- This gear sits on a servo motor's shaft and drives one of a robot's wrist axes. Distances are from the motor's face.
- Shaft: 24 mm, from a shoulder at 6 mm to its end at 38 mm, with an 8 mm key and an M10 thread in the end.
- Mating wheel: module 2, 76 teeth, 20° pressure angle, from 59 to 75 mm. The shafts are 110 mm apart.
- The motor goes in with the gear already on it, through a 76 mm bore in the gearbox wall.
- Torque: 12 N m steady, 36 N m peak, in both directions. Speed: about 3,300 rpm.
- Runs in grease.
- The shop cannot grind or lap tooth flanks.
- 3,000 a year.

The 110 mm between shafts, at module 2, leaves 110 − 76 = 34 teeth. Over the tips that is 72 mm, so the gear passes the 76 mm bore with 2 mm all round.

At about 12 m/s the teeth have to be accurate. Hardening after cutting would distort them, and we cannot grind that out. So I use 42CrMo4 that is already heat treated, grind the bore, and finish-hob the teeth on it as the last cut. The peak tooth force is 36 N m / 0.034 m = 1.06 kN, which 15.5 mm of shared face carries easily.

The wheel lies well beyond the shaft's end. A 38 mm hub therefore starts at the shaft's shoulder and carries the teeth out to 58 to 74.5 mm. The 24 mm bore and the keyway run right through, which keeps grinding and keyseating simple. A cap and a long screw clamp the gear from the front.

The model, in build123d:

```python
"""J5 pinion."""

import math
from collections import namedtuple
from build123d import *

def polar(r, angle):
    return r * math.cos(math.radians(angle)), r * math.sin(math.radians(angle))


Hole = namedtuple("Hole", "plane d depth tap tap_depth ream", defaults=(0, 0, 0))  # drilled down from its plane
Seat = namedtuple("Seat", "plane d high fit island", defaults=(False, 0))  # round face or bore above its plane; a fit has a lead-in
Flat = namedtuple("Flat", "plane long wide high corner", defaults=(10,))  # rectangular face or pocket above its plane
Profile = namedtuple("Profile", "outer inner")  # (radius, z) along a turned piece
Gear = namedtuple("Gear", "module teeth z0 z1 backlash", defaults=(0.06,))
Keyway = namedtuple("Keyway", "wide to")  # DIN 6885, measured from the axis
Motor = namedtuple("Motor", "name square plate body long brake cap cap_long pilot circle screw bearing shaft shaft_long key end_screw amps kg")
LEAD_IN = 0.8
WRIST_MOTOR = Motor("AC servo motor 2.5 kW 12 Nm 4000 rpm 400 V 8 A with 90 V brake, absolute encoder and shaft seal", 130, 14, 124, 150, 44, 80, 46, 110, 145, 8, "6006", 24, 38, Keyway(8, 15.3), 10, 8, 10)
MOTOR_FACE = 112
WRIST_AXES = ("J4", "J5", "J6")
WHEEL_TEETH = {"J4": Gear(2, 96, 191, 207), "J5": Gear(2, 76, 171, 187), "J6": Gear(2, 45, 138, 154)}
PINION_TEETH = {j: Gear(2, n, WHEEL_TEETH[j].z0 - MOTOR_FACE - 1, WHEEL_TEETH[j].z1 - MOTOR_FACE - 0.5) for j, n in zip(WRIST_AXES, (24, 34, 23))}


def arcs(corners):
    """A closed wire through corners (start, middle, end); a corner without a middle is sharp."""
    edges = []
    for (a, m, b), (following, _, _) in zip(corners, corners[1:] + corners[:1]):
        edges += ([Edge.make_three_point_arc(a, m, b)] if m else []) + [Edge.make_line(b, following)]
    return Wire(edges)


def rounded(points):
    """The face within points (x, y) or (x, y, corner radius); a negative radius is a chamfer."""
    corners = []
    for before, here, after in zip((points[-1], *points), points, (*points[1:], points[0])):
        p = Vector(here[:2])
        if len(here) == 2:
            corners.append((p, None, p))
            continue
        u, v = (Vector(before[:2]) - p).normalized(), (Vector(after[:2]) - p).normalized()
        if here[2] < 0:
            corners += [(p - w * here[2], None, p - w * here[2]) for w in (u, v)]
            continue
        half = math.radians(u.get_angle(v)) / 2
        leg = here[2] / math.tan(half)
        corners.append((p + u * leg, p + (u + v).normalized() * here[2] * (1 / math.sin(half) - 1), p + v * leg))
    return Face(arcs(corners))


def prism(face, z0, z1, plane=Plane.XY):
    return plane * Solid.extrude(Pos(0, 0, z0) * face, (0, 0, z1 - z0))


def block(x0, x1, y0, y1, z0, z1):
    return Solid.make_box(x1 - x0, y1 - y0, z1 - z0, Plane((x0, y0, z0)))


def spun(points, plane=Plane.XY):
    """The body of revolution of points (radius, z[, corner radius])."""
    return plane * Solid.revolve(Plane.XZ * rounded(points), 360, Axis.Z)


def cutter(feature):
    """The room that a machined feature takes out."""
    if isinstance(feature, Flat):
        with BuildSketch() as outline:
            (SlotOverall(feature.long, feature.wide) if 2 * feature.corner == feature.wide else RectangleRounded(feature.long, feature.wide, feature.corner))
        return prism(outline.face(), 0, feature.high, feature.plane)
    r = feature.d / 2
    if isinstance(feature, Seat):
        mouth = [(r, feature.high - LEAD_IN), (r + LEAD_IN + 0.5, feature.high + 0.5)] if feature.fit else [(r, feature.high)]
        return spun([(feature.island / 2, 0), (r, 0), *mouth, (feature.island / 2, mouth[-1][1])], feature.plane)
    wide = (feature.tap or feature.ream) / 2
    mouth = [(r, -feature.tap_depth), (wide, -feature.tap_depth), (wide, 0.5)] if wide else [(r, 0.5)]
    return spun([(0, -feature.depth - 0.6 * r), (r, -feature.depth), *mouth, (0, 0.5)], feature.plane)


def machine(features):
    """Cuts seats, flats or holes out of the piece that is being built."""
    add([cutter(f) for f in features], mode=Mode.SUBTRACT)


def stepped(z0, outside, inside=(), chamfer=0.5):
    """A turned profile from steps (diameter, z at which it ends), with a chamfer on every outside corner."""
    def line(steps, out):
        points, z = [], z0
        for k, (d, end) in enumerate(steps):
            for at, way, n in ((z, 1, k - 1), (end, -1, k + 1)):
                drop = out * (d - steps[n][0]) / 2 if 0 <= n < len(steps) else 9
                c = min(chamfer, drop)
                points += [(d / 2 - out * c, at), (d / 2, at + way * c)][::way] if drop > 0 else [(d / 2, at)]
            z = end
        return [p for p, q in zip(points, points[1:] + [(-1, 0)]) if math.dist(p, q) > 1e-6]
    return Profile(line(outside, 1), line(inside, -1) if inside else [(0, z0), (0, outside[-1][1])])


def turn(profile):
    """Revolves a turned profile into the piece that is being built."""
    revolve(Plane.XZ * rounded(profile.outer + profile.inner[::-1]), Axis.Z)


def half_tooth(module, teeth, r, backlash):
    """Half the angle that a 20 degree involute tooth spans at radius r."""
    pitch, pressure = module * teeth / 2, math.radians(20)
    roll = math.acos(min(1, pitch * math.cos(pressure) / r))
    return math.degrees((math.pi * module / 2 - backlash) / (2 * pitch) + math.tan(pressure) - pressure - math.tan(roll) + roll)


def tooth_gaps(gear):
    """What the hob takes out; a tooth stands on +x."""
    pitch = gear.module * gear.teeth / 2
    root, tip = pitch - 1.25 * gear.module, pitch + 1.1 * gear.module
    foot = max(root, pitch * math.cos(math.radians(20)))
    corners = []
    for k in range(gear.teeth):
        for way in (-1, 1):
            low, *flank = [Vector(polar(r, k * 360 / gear.teeth + way * half_tooth(gear.module, gear.teeth, r, gear.backlash))) for r in (root, foot, (foot + tip) / 2, tip)]
            corners += ([(low, None, low)] * (foot - root > 0.01) + [tuple(flank[::-way])])[::-way]
    return prism(Face(Wire.make_circle(tip + 1), [arcs(corners)]), gear.z0, gear.z1)


def keyway(key, z0, z1):
    return block(0, key.to, -key.wide / 2, key.wide / 2, z0, z1)


def tip_d(gear):
    return gear.module * (gear.teeth + 2)


def turned(profile, *cuts, features=()):
    """A turned blank, less its teeth, splines and keyways, and its milled and drilled features."""
    with BuildPart() as piece:
        turn(profile)
        for cut in cuts:
            add(cut, mode=Mode.SUBTRACT)
        for kind in (Seat, Hole):
            if some := [f for f in features if isinstance(f, kind)]:
                machine(some)
    return piece.part


SHAFT_SHOULDER = 6
PINIONS = {j: stepped(SHAFT_SHOULDER, [(38, g.z0), (tip_d(g), g.z1)], [(WRIST_MOTOR.shaft, g.z1)]) for j, g in PINION_TEETH.items()}
axis = "J5"

result = turned(PINIONS[axis], tooth_gaps(PINION_TEETH[axis]), keyway(WRIST_MOTOR.key, SHAFT_SHOULDER, PINION_TEETH[axis].z1))
```
